This piece closes a micro servo's gear room and hangs the servo in its panel. Millimetres from the middle of the servo's base, X lengthwise, Z up.
- It meets the housing, 20×9, at Z 13.0; lips 1.07 inside the faces locate it.
- Panel: cut-out 20.4×9.2, face at Z 13.0, 1.7 screws at X ±12. Stall torque 0.069 N m.
- Two 1.0 screws rise at (±8.7, ±3.2) to Z 16.5.
- Gears, as radius/top Z. At (-2.78, -1): 2.45/14.45. At X 1.18: 3.5/13.7, 3.3/16.2, 1.6/18.75. At X 5.5: 3.52/14.65, 3.33/18.75.
- Steel pins end there: 0.6 at Z 15.35, 0.8 at Z 19.9.
- Output, X 5.5: nylon journal 4.0 up to Z 20.5; hub 4.5 and lug (30° wide, radius 3.3) up to Z 19.35. Stop it 96° either side of +X.
- See-through blue, damp air, 500,000 a year.

Injection-moulded clear ABS suits the colour and the volume. The gears stand highest over the output and the 0.8 pin, so only there does a tower with a small lobe rise to Z 20.5; the rest ends at 17.7.

The tower's roof is the upper output bearing: a 4.08 bore, 1.05 high, which leaves the nylon room to swell. Two blocks under the roof, with faces at 111°, meet the 30° lug at 96°.

The inner walls stand 3.45 from the middle plane, so shallow scoops clear the 3.5 and 3.52 wheels. Blind sockets hold both pins upright. The 0.6 pin's socket is cut back where the 3.3 wheel passes.

Corner posts have 0.8 pilots, 4.0 deep, which the screws enter by 3.5, tip included. Beside the output only 0.4 of wall remains between thread and scoop, a weak spot. The ears are 1.0 thick with 2.0 holes, and R0.4 coves relieve their roots.

The model, in build123d:

```python
"""Top cover."""

from collections import namedtuple
from itertools import accumulate
from math import radians, sqrt, tan
from build123d import *

case_l, case_w = 20.0, 9.0
corner_r, screw_inset = 0.75, 1.3
upper_seam = 13.0
shoulder_z = 17.7
tower_z = 20.5
wall = 1.05
floor_t = roof_t = wall
inside_r = 0.25
draft_angle = 0.5
top_edge_r = 0.2
shoulder_r = 1.0
tower_r, lobe_r, lobe_blend_r, tower_wall = 4.45, 2.8, 0.5, 0.95
ear_w, ear_t, ear_straight, ear_span, ear_root_r = 7.8, 1.0, 23.8, 27.4, 0.4
ear_hole_d, ear_pitch = 2.0, 24.0  # clear of 1.7 mm tapping screws, beside a 20.4 x 9.2 panel cut-out
ejector_x, ejector_y, ejector_d, ejector_depth = 10.9, 2.2, 1.5, 0.05
shoulder_roof_z = shoulder_z - roof_t
tower_roof_z = tower_z - roof_t
post_x, post_y, post_r = case_l / 2 - screw_inset, case_w / 2 - screw_inset, 1.25
screw_spots = [(-post_x, -post_y), (post_x, post_y)]
peg_spots = [(-post_x, post_y), (post_x, -post_y)]
corner_spots = screw_spots + peg_spots
screw_clear_d = 1.1
screw_pilot_d = 0.8
screw_pilot_depth = 4.0
edge_break = 0.1
lead_in = 0.2
gap, end_play, tip_play = 0.15, 0.1, 0.1  # room between pieces, along the gears' axes, and where a wheel passes a post
Stage = namedtuple("Stage", "module angle pinion pinion_shift pinion_stock wheel wheel_shift wheel_stock face")
stages = [Stage(0.15, 20, 9, 0.35, 0, 31, -0.35, -0.02, 0.6),
          Stage(0.15, 20, 9, 0.35, 0, 45, -0.35, -0.02, 0.6),
          Stage(0.2, 20, 9, 0.5, 0.04, 33, -0.05, -0.04, 0.8),
          Stage(0.3, 22.5, 8, 0.45, 0.04, 20, -0.15, -0.04, 1.4),
          Stage(0.3, 22.5, 8, 0.35, 0.02, 20, -0.05, -0.02, 2.4)]
wheel_addendum = 1.15
centre_play = 0.03
centres = [s.module * ((s.pinion + s.wheel) / 2 + s.pinion_shift + s.wheel_shift) + centre_play for s in stages]
wheel_r = [s.module * (s.wheel / 2 + s.wheel_shift + wheel_addendum) for s in stages]
layers = list(accumulate((s.face + gap for s in stages[1:-1]), initial=upper_seam + end_play))
wheel_z = [layers[1], *layers]
wheel_top = [z + s.face for z, s in zip(wheel_z, stages)]
out_x = case_l / 2 - case_w / 2
short_pin_y = -1.0
out_at = (out_x, 0)
main_pin_at = (out_x - centres[4], 0)
short_pin_at = (main_pin_at[0] - sqrt(centres[1] ** 2 - short_pin_y**2), short_pin_y)
motor_at = (short_pin_at[0] - sqrt(centres[0] ** 2 - short_pin_y**2), 0)
axes = [motor_at, short_pin_at, main_pin_at, out_at, main_pin_at, out_at]
main_pin_d, main_pin_l, main_pin_z = 0.8, 8.0, 11.9
short_pin_d, short_pin_l, short_pin_z = 0.6, 3.0, 12.35
pin_play = 0.01
boss_d, short_boss_d = 1.8, 2.4
journal_d = 4.0
journal_play = 0.08
thrust_d = 4.5
travel = 90
overtravel = 6
lug_angle = 30
stop_angle = 28
UP = (Align.CENTER, Align.CENTER, Align.MIN)


def level(z):
    return Plane.XY.offset(z)


def drafted(sketch, height, angle=draft_angle):
    """A sketch drawn up or down by height, narrowing by the draft angle on its way."""
    up = (0, 0, 1 if height > 0 else -1)
    solids = []
    for face in sketch.faces():
        prism = Solid.extrude(face, (0, 0, height))
        sides = [f for f in prism.faces() if abs(f.normal_at().Z) < 0.5]
        solids.append(prism.draft(sides, Plane(face.center(), z_dir=up), angle))
    return solids


def hollow(sketch, depth):
    """The drafted room inside a shell, rounded where its walls meet its floor or roof."""
    room, = drafted(sketch, depth)
    return room.fillet(inside_r, room.faces().sort_by(Axis.Z)[-1 if depth > 0 else 0].edges())


def case_outline(z):
    with BuildSketch(level(z)) as outline:
        RectangleRounded(case_l, case_w, corner_r)
    return outline.sketch


def corner_blocks(z, spots, r):
    """Patches that fill the case's corners from outside to r round each spot."""
    reach = screw_inset + 0.5
    with BuildSketch(level(z)) as patch:
        with Locations(*[(x + (reach if x > 0 else -reach), y + (reach if y > 0 else -reach)) for x, y in spots]):
            RectangleRounded(2 * (reach + r), 2 * (reach + r), r)
    return patch.sketch


def room_outline(z, posts=(), r=post_r, inset=0.0, without=None):
    """The inside of the case, less posts in its corners and a strip between two X."""
    with BuildSketch(level(z)) as room:
        Rectangle(case_l - 2 * (wall + inset), case_w - 2 * (wall + inset))
        if posts:
            add(corner_blocks(0, posts, r + inset), mode=Mode.SUBTRACT)
        if without:
            with Locations((sum(without) / 2, 0)):
                Rectangle(without[1] - without[0], case_w, mode=Mode.SUBTRACT)
    return room.sketch


def tower_outline(z, inset=0.0):
    """The round tower over the output gear, blended into the lobe over the main pin."""
    to_tower, to_lobe = tower_r + lobe_blend_r, lobe_r + lobe_blend_r
    along = (centres[4] ** 2 + to_tower**2 - to_lobe**2) / (2 * centres[4])
    blends = [(out_x - along, side * sqrt(to_tower**2 - along**2)) for side in (1, -1)]
    with BuildSketch(level(z)) as tower:
        Polygon(out_at, blends[0], main_pin_at, blends[1], align=None)
        with Locations(*blends):
            Circle(lobe_blend_r + inset, mode=Mode.SUBTRACT)
        with Locations(out_at):
            Circle(tower_r - inset)
        with Locations(main_pin_at):
            Circle(lobe_r - inset)
    return tower.sketch


def sector(z, at, inner_r, outer_r, start, sweep):
    """A piece of a ring, from the angle start on."""
    with BuildSketch(level(z)) as piece:
        with BuildLine():
            inner = CenterArc(at, inner_r, start, sweep)
            outer = CenterArc(at, outer_r, start, sweep)
            Line(inner @ 0, outer @ 0)
            Line(inner @ 1, outer @ 1)
        make_face()
    return piece.sketch


with BuildPart() as cover:
    add(drafted(case_outline(upper_seam), shoulder_z - upper_seam))
    fillet(cover.edges().group_by(Axis.Z)[-1], top_edge_r)
    # The shoulder is rounded off at the motor's end
    with BuildSketch(Plane.XZ):
        with Locations((-case_l / 2, shoulder_z)):
            Rectangle(2 * shoulder_r, 2 * shoulder_r)
            with Locations((shoulder_r, -shoulder_r)):
                Circle(shoulder_r, mode=Mode.SUBTRACT)
    extrude(amount=case_w, both=True, mode=Mode.SUBTRACT)
    add(drafted(tower_outline(shoulder_roof_z), tower_z - shoulder_roof_z))
    fillet(cover.edges().group_by(Axis.Z)[-1], top_edge_r)
    # Mounting ears
    with BuildSketch(level(upper_seam), mode=Mode.PRIVATE) as ears:
        with BuildLine():
            for side in (-1, 1):
                ThreePointArc((side * ear_straight / 2, -ear_w / 2), (side * ear_span / 2, 0), (side * ear_straight / 2, ear_w / 2))
                Line((-ear_straight / 2, side * ear_w / 2), (ear_straight / 2, side * ear_w / 2))
        make_face()
        with GridLocations(ear_pitch, 0, 2, 1):
            Circle(ear_hole_d / 2, mode=Mode.SUBTRACT)
    add(drafted(ears.sketch, ear_t))
    # Coves at the ears' roots
    with BuildSketch(Plane.XZ):
        with Locations((case_l / 2 - (ear_t + ear_root_r) * tan(radians(draft_angle)), upper_seam + ear_t)):
            Rectangle(2 * ear_root_r, 2 * ear_root_r)
            with Locations((ear_root_r, ear_root_r)):
                Circle(ear_root_r, mode=Mode.SUBTRACT)
        mirror(about=Plane.YZ)
    extrude(amount=case_w / 2 - corner_r, both=True)
    # Ejector marks under the ears
    with Locations((0, 0, upper_seam)), GridLocations(2 * ejector_x, 2 * ejector_y, 2, 2):
        Cylinder(ejector_d / 2, ejector_depth, align=UP, mode=Mode.SUBTRACT)
    # Gear room
    add(hollow(room_outline(upper_seam, corner_spots), shoulder_roof_z - upper_seam), mode=Mode.SUBTRACT)
    # The tower's room runs down to the seam, and scoops the posts where the wheels pass
    add(hollow(tower_outline(upper_seam, tower_wall), tower_roof_z - upper_seam), mode=Mode.SUBTRACT)
    # Shallow scoops for the 2.45, 3.5 and 3.52 wheels
    for spot, r, top, room in zip(axes[1:4], wheel_r, wheel_top, (gap, gap, tip_play)):
        with Locations((*spot, upper_seam)):
            Cylinder(r + room, top + gap - upper_seam, align=UP, mode=Mode.SUBTRACT)
    # Output bearing
    with Locations((*out_at, tower_roof_z)):
        Cylinder((journal_d + journal_play) / 2, roof_t, align=UP, mode=Mode.SUBTRACT)
        Cone((journal_d + journal_play) / 2 + edge_break, (journal_d + journal_play) / 2, edge_break, align=UP, mode=Mode.SUBTRACT)
    # Stops for the output gear's lug
    for start in (travel + overtravel + lug_angle / 2, -travel - overtravel - lug_angle / 2 - stop_angle):
        extrude(sector(tower_roof_z, out_at, thrust_d / 2 + end_play, tower_r - wall / 2, start, stop_angle), amount=wheel_top[4] + end_play - tower_roof_z, dir=(0, 0, 1))
    # Sockets for the pins' upper ends; they also keep the top gear on each pin down
    for spot, d, outer_d, mouth, roof, pin_top in ((main_pin_at, main_pin_d, boss_d, wheel_top[4] + end_play, tower_roof_z, main_pin_z + main_pin_l),
                                                   (short_pin_at, short_pin_d, short_boss_d, wheel_top[0] + end_play, shoulder_roof_z, short_pin_z + short_pin_l)):
        with Locations((*spot, mouth)):
            Cylinder(outer_d / 2, roof - mouth, align=UP)
            Cylinder((d + pin_play) / 2, pin_top + end_play - mouth, align=UP, mode=Mode.SUBTRACT)
            Cone(d / 2 + lead_in, d / 2, lead_in, align=UP, mode=Mode.SUBTRACT)
    # The short pin's socket is cut back for the 3.3 wheel on the main pin
    with Locations((*main_pin_at, upper_seam)):
        Cylinder(wheel_r[3] + tip_play, shoulder_roof_z - upper_seam, align=UP, mode=Mode.SUBTRACT)
    # Pilot holes for the case screws; the free posts are cored alike, against sink
    with Locations(*[(x, y, upper_seam) for x, y in corner_spots]):
        Cylinder(screw_pilot_d / 2, screw_pilot_depth, align=UP, mode=Mode.SUBTRACT)
        Cone(screw_clear_d / 2, screw_pilot_d / 2, lead_in, align=UP, mode=Mode.SUBTRACT)

result = cover.part
```
